Bottom plate of a box beam in a 30 t die cart, one per side, 120 a year. Datum: cart centre, x outboard, y rearward (mm).
- Two 25 mm webs stand on it, outer faces at x 650 and 1,000, notched 280 long and 20 high over the wheel. End beams finish at y ±2,063; the side skirt's inner face is at x 1,090.
- A wheel 450 in diameter and 340 wide rises through it at x 805, y -710, axle 220 below the webs.
- A pad welded beneath, x 550 to 1,060, y -950 to -470, brings up 136 kN.
- The drive's torque bracket laps onto its top from inboard, out to x 560, y -1,094 to -880.
- It roofs a sealed box, y 245 to 1,035, held by M8 screws at x 755 and 1,035, y 264 and 1,016.
- A lamp needs M6 at x 847 and 943, y 60.
- Cable bushes for 36 mm holes: (1,046, 170), (1,046, 1,120), (790, 190).
- A 42 mm conduit lies at x 600.
- Behind y 1,100, swinging wheels need everything inside x 970.

The wheel's 136 kN enters through the pad, so the plate must reach past the pad's inner edge at x 550. I widen it to x 540 there, which leaves 10 mm for the weld, carry that width forward to y -1,085, where the torque bracket laps it by 20 mm, and keep it at x 590 elsewhere, enough to seat the conduit. It is 25 mm S355, laser cut with its wheel and cable openings in one go. The wheel's opening is 356 x 280: 8 mm clear at each side of the tread and about 28 at each end, measured at the plate's underside, where the wheel is longest. Behind y 1,095 only a strip outside x 975 remains, clear of the swinging wheels. Over the box the plate has no opening except the screw holes, and the three cable holes lie outside the box. The M8 and M6 threads are drilled and tapped in a jig after welding, because welding pulls a plate this long.

The part in build123d (millimetres):

```python
"""Beam flange."""

import math
from functools import cache
from build123d import *

WIDTH = 2200
SKIN_T = 6
LIP = 4  # the deck stands out over the skin
SIDE_X = WIDTH / 2 - LIP
SIDE_IN = SIDE_X - SKIN_T
WEB_T = 25
FLANGE_T = 25
OUTER_X = 1000
LEDGE_X = 590
SHELF_X, SHELF_Y = 540, (-1085, -460)  # the flange is wider over each drive
WELL_L = 280
WELL_GAP = 8
CHANNEL_T = 12
BAY_PITCH = 465
BAYS = 7
SWIVEL_Y = 1500
PIVOT_GAP = 270
PIVOT_T = 25
WIDE_Y = SWIVEL_Y - PIVOT_GAP - PIVOT_T  # the box beams end here
FRAME_Y = BAYS * BAY_PITCH - CHANNEL_T - WIDE_Y  # inner faces of the end beams
SWEEP_Y = 1095
DROP_HOLE = 36
DROPS = {"front": (1046, 170), "rear": (1046, 1120), "panel": (790, 190)}
TRACK = 1610
DRIVE_Y = -710
DRIVE_TREAD = 340
BOX_X = 895
BOX_Y = 640
BOX_BOLTS = (280, 752)
BEACON_Y = 60
BEACON_PCD = 96
CUT = Mode.SUBTRACT


def outline(*corners, mode=Mode.ADD):
    turn = sum(a[0] * b[1] - b[0] * a[1] for a, b in zip(corners, corners[1:] + corners[:1]))
    Polygon(*(corners if turn > 0 else corners[::-1]), align=None, mode=mode)


def holes(d, points):
    with Locations(*points):
        Circle(d / 2, mode=CUT)


def corners_at(sketch, *points):
    return [v for v in sketch.vertices() if any(math.dist((v.X, v.Y), p) < 0.01 for p in points)]


def grid(dx, dy, x=0, y=0):
    return [(x + i, y + j) for i in sorted({-dx / 2, dx / 2}) for j in sorted({-dy / 2, dy / 2})]


BOX_TAPS = grid(*BOX_BOLTS, BOX_X, BOX_Y)
BEACON_TAPS = grid(BEACON_PCD, 0, BOX_X, BEACON_Y)


@cache
def make_beam_flange():
    """Over the electrical box it is unbroken but for the box's screw holes, and seal-welded to the skirt."""
    end = FRAME_Y + WEB_T
    with BuildPart() as flange:
        with BuildSketch() as sketch:
            run = LEDGE_X - SHELF_X
            shelf = [(LEDGE_X, SHELF_Y[1] + run), (SHELF_X, SHELF_Y[1]), (SHELF_X, SHELF_Y[0]), (LEDGE_X, SHELF_Y[0] - run)]
            outline((LEDGE_X, -end), (SIDE_IN, -end), (SIDE_IN, end), (OUTER_X - WEB_T, end), (OUTER_X - WEB_T, SWEEP_Y), (LEDGE_X, SWEEP_Y), *shelf)
            fillet(corners_at(sketch, (OUTER_X - WEB_T, SWEEP_Y), shelf[0], shelf[-1]), 15)
            with Locations((TRACK / 2, DRIVE_Y)):
                RectangleRounded(DRIVE_TREAD + 2 * WELL_GAP, WELL_L, 15, mode=CUT)
            holes(DROP_HOLE, DROPS.values())
            holes(8, BOX_TAPS)
            holes(6, BEACON_TAPS)
        extrude(amount=FLANGE_T)
    return flange.part


result = make_beam_flange()
```
